A robot's wrist body swings in a fork; one side needs a hollow stub that carries it in a 40 × 52 × 7 bearing, under some 0.35 kN at rest and 1 kN in motion, while a 15 mm shaft spins inside at up to 4,600 rpm on two 15 × 28 × 7 bearings. Measured outward from the wrist's centre, a gear ends at 37.5 mm, the body's face lies at 47 with a greased 68 mm bore and six M4 threads on a 79 mm circle, the fork's cheek begins at 49 with a 90 mm hole, the large bearing sits from 60 to 67, and the small ones from 42 to 49 and 69 to 76. No grease may leak past the body's joint, and the need is 300 a year.

Three bearings must share one axis, so everything is turned on a single piece. The 40 mm journal and the outer small seat are cut in one chucking; the spigot and the inner seat then run true to the journal, held in a collet.

The spigot fills the 68 mm bore with 0.04 mm of play and carries an O-ring groove against the grease. An 88 mm flange, 8 thick, takes the M4 screws and turns inside the cheek's 90 mm hole.

Beyond it a 44 mm shoulder stops the large bearing at 60. The journal is ground 0.02 over 40 for a press fit. Bored to 28 for the small bearing, it keeps a 6 mm wall, ample for 1 kN. A 24 mm bore between the small seats gives both outer rings a shoulder and lets the shaft pass.

C45 grinds well and holds the press fit; aluminium would wear at the journal.

The part in CadQuery (millimetres):

```python
"""Trunnion."""

import cadquery as cq

CLEARANCE = {3: 3.4, 4: 4.5, 5: 5.5, 6: 6.6, 8: 9, 10: 11, 12: 13.5, 16: 18}
PLAY = 0.04
PRESS = 0.02  # of ground bearing journals and reamed dowel holes; half of it under small rings
LEAD_IN = 0.5

O_RING_DEPTH = 1.6
FOREARM_SIDE = 80
CHEEK_SEAT = (112, 20)
WRIST_SIDE = 47
WRIST_ROOM = 68
TRUNNION_BOLTS = (4, 8, 79, 6)  # m, grip, pitch circle, count
SHAFT_BEARING, CHEEK_BEARING = (15, 28, 7), (40, 52, 7)
SHAFT_BEARINGS_AT = (42, 69)  # from the wrist centre, as all that lies on axis 5
CAP_AT = FOREARM_SIDE - CHEEK_SEAT[1]
TRUNNION_START = 40
TRUNNION_END = SHAFT_BEARINGS_AT[1] + SHAFT_BEARING[2]
# (diameter, up to z) from the start
TRUNNION_OUTSIDE = ((WRIST_ROOM - PLAY, WRIST_SIDE), (88, WRIST_SIDE + TRUNNION_BOLTS[1]),
                    (44, CAP_AT), (CHEEK_BEARING[0] + PRESS, TRUNNION_END))
TRUNNION_INSIDE = ((SHAFT_BEARING[1], SHAFT_BEARINGS_AT[0] + SHAFT_BEARING[2]),
                   (24, SHAFT_BEARINGS_AT[1]), (SHAFT_BEARING[1], TRUNNION_END))
TRUNNION_GROOVE = (WRIST_ROOM - 2 * O_RING_DEPTH, 42.5, 2.5)  # root, start, width


def contour(start, steps, inside=False):
    """One side (r, z) of a turned piece, with a lead-in on each edge that stands out."""
    points, way = [], -1 if inside else 1
    for k, (d, end) in enumerate(steps):
        before, after = [j in (-1, len(steps)) or way * (d - steps[j][0]) > 3 * LEAD_IN for j in (k - 1, k + 1)]
        r = d / 2
        points += [(r - way * LEAD_IN, start), (r, start + LEAD_IN)] if before else [(r, start)]
        points += [(r, end - LEAD_IN), (r - way * LEAD_IN, end)] if after else [(r, end)]
        start = end
    return points


outside = contour(TRUNNION_START, TRUNNION_OUTSIDE)
inside = contour(TRUNNION_START, TRUNNION_INSIDE, inside=True)
trunnion = cq.Workplane("XZ").polyline(outside + inside[::-1]).close().revolve(360, (0, 0), (0, 1))

root, start, width = TRUNNION_GROOVE
groove = cq.Workplane("XY", origin=(0, 0, start)).circle(WRIST_ROOM / 2).circle(root / 2).extrude(width)
trunnion = trunnion.cut(groove)

# Clearance holes through the grip
m, grip, pitch_circle, count = TRUNNION_BOLTS
holes = (
    cq.Workplane("XY", origin=(0, 0, WRIST_SIDE))
    .polarArray(pitch_circle / 2, 90, 360, count)
    .circle(CLEARANCE[m] / 2)
    .extrude(grip)
)
trunnion = trunnion.cut(holes)

result = trunnion
```
